The hanging left ear of a toy puppy is hollow, and this is its visible outer half; the inner half carries it on the head. Take the point where the ear's peg enters the head as datum, in the plane where the halves meet. The inner half's rim runs from 18 mm above to 32 mm below it and is 20, 22, 24 and 26 mm wide at −8, 2, 12 and 22 mm down, its middle drifting 3.7 mm to the rear toward the tip. It has pins 2.4 mm across and 1.3 mm high, on 3 mm posts that end at the joint, at 9 mm up, 0.3 forward, and at 25 mm down, 3.7 to the rear. A 1.4 × 5 mm tapping screw comes through it at 16.5 mm down, 2.5 to the rear, with its head seated 2.4 mm inside the joint on a floor 1 mm thick. Three ribs of the inner half stand past the joint into this one: two 1.5 mm high, 2.3 to 3.8 mm forward and to the rear, from 6 mm above to 13 mm below the datum, and one 1.6 mm high and 1.2 mm wide midway between them, from 3 to 13 mm below it. A child may pull with 90 N; 100,000 a year.

Since this half is what the child sees, it has no opening on its outside. It is a shell of turquoise ABS with a 1.5 mm wall, moulded in its colour, and it swells up to 4.1 mm from the joint.

The single screw bites into a 3.4 mm boss that reaches 1.4 mm past the joint. That gives the screw 4 mm of plastic, but its point takes up the last 1.1 mm, so 2.9 mm of full thread holds. A straight pull of 90 N then shears about 13 mm² at 7 MPa. The pilot hole stops 3.1 mm above the joint, short of the outer surface.

One screw cannot stop the halves turning on each other, so two 4.4 mm bosses with 2.5 mm holes take the pins near the ear's ends. The pins also carry a pull along the ear. Their holes are 1.6 mm deep, so the bosses seat on the inner half before the pins bottom, with the rims 0.05 mm apart.

The part in build123d (millimetres):

```python
"""Left outer ear. Its origin is the brief's datum, with X down the ear, Y to the rear and Z outward from the joint."""

import functools
import math
from bisect import bisect
from build123d import *

DRAFT = 1.0
FAR = 45  # past the outside of every shell
SCREW = 2
BOSS = 4.4
EAR = ((-18, 0, 0, 0, 2.6, 2.6, 0, 0), (-15, 6.5, 2.5, 2.1, 2.6, 2.6, 0, 0), (-8, 10, 3.1, 2.5, 2.6, 2.6, 0, -0.3), (2, 11, 3.4, 2.7, 2.6, 2.6, 0, -0.3),
       (12, 12, 4, 3.5, 2.6, 2.6, 0, 1.5), (22, 13, 4, 3.5, 2.6, 2.6, 0, 3.7), (29, 8.5, 3, 2.5, 2.6, 2.6, 0, 3.7), (32, 0, 0, 0, 2.6, 2.6, 0, 3.2))
EAR_WALL, EAR_SCREW, EAR_SCREW_SEAT, EAR_PINS = 1.5, (16.5, 2.5), -2.4, ((-9, -0.3), (25, 3.7))
EAR_SCREW_D, EAR_SCREW_LONG, EAR_WELL = 1.4, 5, 3.4


def polar(r, angle, about=(0, 0)):
    return (about[0] + r * math.cos(math.radians(angle)), about[1] + r * math.sin(math.radians(angle)))


SLOPE = math.tan(math.radians(DRAFT))
SUB = Mode.SUBTRACT


def section_at(rows, x):
    """A form's row at x. The squares of its three radii run on smooth curves, so a radius of 0 closes it as a dome."""
    xs = [row[0] for row in rows]
    k = min(max(bisect(xs, x) - 1, 0), len(xs) - 2)
    h, t, out = xs[k + 1] - xs[k], (x - xs[k]) / (xs[k + 1] - xs[k]), []
    for column in range(1, 8):
        v = [(*row, 0, 0)[column] ** (2 if column < 4 else 1) for row in rows]
        slopes = []
        for i in (k, k + 1):
            j = min(max(i, 1), len(xs) - 2)
            a, b = (v[j] - v[j - 1]) / (xs[j] - xs[j - 1]), (v[j + 1] - v[j]) / (xs[j + 1] - xs[j])
            slopes.append(a + (b - a) * (2 * xs[i] - xs[j - 1] - xs[j]) / (xs[j + 1] - xs[j - 1]))
        value = (1 + 2 * t) * (1 - t) ** 2 * v[k] + t * t * (3 - 2 * t) * v[k + 1] + h * t * (1 - t) * ((1 - t) * slopes[0] - t * slopes[1])
        out.append(math.sqrt(max(value, 0)) if column < 4 else value)
    return out


def inset(rows, wall):
    """The rows of the surface that lies wall inside a form."""
    steps, pick = [polar(wall, angle) for angle in range(-80, 81, 10)], min if wall > 0 else max
    return [(row[0], *(pick(section_at(rows, row[0] + dx)[c] - dr for dr, dx in steps) for c in range(3)), *row[4:]) if row[1]
            else (row[0] + (wall if row is rows[0] else -wall), *row[1:]) for row in rows]


@functools.cache
def skin(rows, side, wall=0):
    """A smooth closed body that has the form's shape above (side 1) or below (-1) its seam, and leans in from the seam for draft."""
    rows, wires = inset(rows, wall) if wall else rows, []
    first, last = (90 if row[1] else 2 for row in (rows[0], rows[-1]))
    ends = [1 if angle == 2 else 0 for angle in (first, last)]
    for k in range(26):
        run = math.cos(math.radians(first + (180 - last - first) * k / 25))
        x = rows[0][0] + (rows[-1][0] - rows[0][0]) * (ends[0] - run) / sum(ends)
        half, up, down, n_up, n_down, seam, middle = section_at(rows, x)
        high, n = (up, n_up) if side > 0 else (down, n_down)
        points = []
        for angle in range(-90, 270, 15):
            c, s = polar(1, angle)
            r = (abs(c) ** n + abs(s) ** n) ** (-1 / n)
            points.append(Vector(x, middle + (half - 1.5 * SLOPE * high * r * s) * r * c, seam + side * high * r * s))
        wires.append(Wire([Edge.make_spline(points, periodic=True, parameters=list(range(25)))]))
    return Solid.make_loft(wires)


def box(x0, x1, y0, y1, z0, z1):
    return Solid.make_box(abs(x1 - x0), abs(y1 - y0), abs(z1 - z0), Plane((min(x0, x1), min(y0, y1), min(z0, z1))))


def rod(start, end, d):
    way = Vector(end) - Vector(start)
    return Solid.make_cylinder(d / 2, way.length, Plane(start, z_dir=way))


def pin(at, z0, z1, d):
    return rod((*at[:2], z0), (*at[:2], z1), d)


def post(at, tip, root, d, draft=DRAFT):
    """A round post or core pin along Z, d across at its tip and wider toward its root."""
    long = abs(root - tip)
    return Solid.make_cone(d / 2, d / 2 + long * math.tan(math.radians(draft)), long, Plane((*at[:2], tip), z_dir=(0, 0, root - tip)))


def beyond(side, at=0):
    """All that lies across the seam from the shell on that side."""
    return box(-2 * FAR, 2 * FAR, -2 * FAR, 2 * FAR, side * at, -side * 2 * FAR)


@functools.cache
def make_left_outer_ear():
    with BuildPart() as room:
        add([skin(EAR, 1, EAR_WALL), beyond(1, 0.05)])
        add([post(EAR_SCREW, EAR_SCREW_SEAT + 1, FAR, EAR_WELL), *(post(at, 0, FAR, BOSS) for at in EAR_PINS)], mode=SUB)
    with BuildPart() as ear:
        add(skin(EAR, 1))
        add(room.part, mode=SUB)
        add([post(EAR_SCREW, EAR_SCREW_SEAT + EAR_SCREW_LONG + 0.5, -3, 0.75 * EAR_SCREW_D, 0.6), *(pin(at, -1, 1.6, SCREW + 0.5) for at in EAR_PINS)], mode=SUB)
    return ear.part


result = make_left_outer_ear()
```
